A compost drum may turn freely one way but must be stopped the other way, so that it can't empty by accident. This part sits on the drum's flat front face, which is 5 mm HDPE and flat out to 185 mm from the axis. A springy steel strip, 0.8 mm thick, reaches toward the face; its tip spans 159 to 199 mm from the axis and rests about 5 mm off the face. The tip's edge is straight and parallel to a radius of the drum, 10 mm past it as seen from the strip's root. In the free direction the part must push the tip aside gently. In the other it must catch the tip and hold 170 N m about the drum's axis. A fixed wall stands 28 mm in front of the face. Conditions are damp and dirty, with a few turns every second day. The yearly need is 3,000.

Centred 172 mm from the axis, the stop sees 170 / 0.172 = 990 N end-on. Acetal suits it: hard, slippery under the strip and indifferent to damp.

The piece is an arc 88 mm long and 18 mm wide. Its square end is 11.5 mm high, so it catches the strip about 6 mm below its top. Over the far 44 mm it ramps down to 1 mm, a slope of about 13 degrees, and the strip rides up it and snaps back behind the square end.

The 44 mm at full height houses three screw bosses, set along the arc in line with the push so that the part isn't twisted off. Three 4.2 mm screws press on the drum's 5 mm wall with about 16 MPa. It is injection moulded with a 3 mm wall, hollow beneath.

CAD program (OpenSCAD, mm):

```openscad
// Stop wedge. Origin in the middle of its square end, on the drum's face.

$fn = 96;

SMALL_PILOT = 3.3;
WEDGE_R = 172;
WEDGE_W = 18;
WEDGE_L = 88;
WEDGE_LAND = 44;
WEDGE_H = 11.5;
WEDGE_SCREW_X = [10, 24, 38];
PAWL_X = [-114, -96, 10];

WEDGE_BOSSES = [for (x = WEDGE_SCREW_X) [x, WEDGE_R - sqrt(pow(WEDGE_R, 2) - pow(x + PAWL_X[2], 2))]];

eps = 0.01;

// Round bosses with draft, d across at their seats on top.
module bosses(d, height) {
    for (p = WEDGE_BOSSES)
        translate(p)
            cylinder(
                h = height + eps,
                r1 = d / 2 - height * tan(0.6),
                r2 = d / 2 + eps * tan(0.6)
            );
}

// Moulded holes with draft, d across at half their depth.
module cored(d, depth) {
    for (p = WEDGE_BOSSES)
        translate([p[0], p[1], -eps])
            cylinder(
                h = depth + eps,
                r1 = (d + depth * tan(0.6)) / 2 + eps * tan(0.6),
                r2 = (d - depth * tan(0.6)) / 2
            );
}

// The drafted faces run on below z = 0 by the depth given as below.
module wedge_body(inset, below = 0) {
    ramp = (WEDGE_H - 1) / (WEDGE_L - WEDGE_LAND);
    top = WEDGE_H - inset;
    draft = top * tan(1);
    flare = below * tan(1);
    outer = WEDGE_R + WEDGE_W / 2 - inset;
    inner = WEDGE_R - WEDGE_W / 2 + inset;
    x0 = inset;
    x1 = WEDGE_L - 6 * inset;
    // height of the thin end, where the ramp meets its drafted face
    toe = (top - ramp * (x1 - WEDGE_LAND)) / (1 - ramp * tan(1));

    intersection() {
        // sector of the ring, long enough to pass both ends
        translate([-PAWL_X[2], WEDGE_R, 0])
            rotate([0, 0, -90])
                rotate_extrude(angle = 45, $fn = 720)
                    polygon([
                        [inner - flare, -below],
                        [outer + flare, -below],
                        [outer - draft, top],
                        [inner + draft, top]
                    ]);

        // side view
        translate([0, 60, 0])
            rotate([90, 0, 0])
                linear_extrude(height = 80)
                    polygon([
                        [x0 - flare, -below],
                        [x1 + flare, -below],
                        [x1 - toe * tan(1), toe],
                        [WEDGE_LAND, top],
                        [x0 + draft, top]
                    ]);
    }
}

difference() {
    union() {
        difference() {
            wedge_body(0);
            wedge_body(3, below = eps);
        }
        bosses(9, WEDGE_H - 3);
    }
    cored(SMALL_PILOT, WEDGE_H - 2.5);
}
```
